When a prosthetic shin swings straight, something soft has to stop it quietly before metal meets metal. That is this part: 1000 a year, one hit at every step.

Datum is the knee axis, x positive to the back, z up. The part lies in a pocket of the frame. The pocket's floor is at z = -1 and its rim at z = 3.2. It runs from x = -17.6 forward to x = -29.5 and is 33.4 mm wide, with 4.2 mm corner radii in front. Its back is open, and the rotor's face passes 0.6 mm behind it.

The rotor's nose comes down from above. It is 38 mm wide, reaches x = -31.2, and has a flat underside that stands at z = 4 when the knee is straight. About 1.5 degrees further it lands on the pocket's front rim. Hydraulics have already slowed the shin. Expect grease and outdoor temperatures.

The nose should touch just as the knee comes straight. From the floor at z = -1 to the nose at z = 4 makes the part 5 mm thick, so it stands 0.8 mm above the rim.

The rim then limits the squeeze. At the part's middle, 23 mm from the axis, 1.5 degrees press it by 0.6 mm, about an eighth of its thickness. That suits a rubber that is hit at every step.

Rubber does not shrink when squeezed, it spreads, and along most of its width the block can spread only forward and back. A block of 11.2 x 32 mm, with its back at x = -17.6, would fill the pocket too well: 0.6 x 11.2 mm, half to each side over the 4.4 mm of height left, is 0.76 mm on average and about 1.1 mm at mid-height. Only 0.7 mm would be free in front and 0.6 mm behind, so at full squeeze the rubber would jam in the pocket and rub on the rotor's face.

The block is therefore 9 x 31 mm, with its back at x = -18.6. By the same sum it bulges by 0.61 mm on average and about 0.9 mm at mid-height, with 1.9 mm free in front, 1.6 mm behind and 1.2 mm at each end. Its front corners have a 3.5 mm radius, so that the gap is no smaller round the pocket's corners.

The material is polyurethane of 90 Shore A. The shape is a plain outline of one thickness, so it is laser-cut from 5 mm sheet and needs no mould. It is bonded to the pocket's floor, with a gauge that sets it 1 mm in from the open back edge and in the middle of the width.

The model, in FreeCAD:

```python
"""Extension bumper. Polyurethane, 90 Shore A, in a pocket whose rim lets its middle be squeezed by an eighth at most.
The origin is the middle of the pocket floor's back edge, at x = -17.6, z = -1 from the knee axis"""

import FreeCAD as App
import Part
from FreeCAD import Vector

BUMPER_LENGTH = 9
BUMPER_WIDTH = 31
BUMPER_INSET = 1  # from the pocket's back edge, so that the bulging rubber stays clear of the rotor
BUMPER_THICK = 5
BUMPER_CORNER = 3.5

front = -BUMPER_INSET - BUMPER_LENGTH
bumper = Part.makeBox(BUMPER_LENGTH, BUMPER_WIDTH, BUMPER_THICK, Vector(front, -BUMPER_WIDTH / 2, 0))

# the two upright edges at the front
corners = [e for e in bumper.Edges
           if abs(e.CenterOfMass.x - front) < 0.01 and abs(e.CenterOfMass.z - BUMPER_THICK / 2) < 0.01]
bumper = bumper.makeFillet(BUMPER_CORNER, corners)

result = bumper
Part.show(result)
```
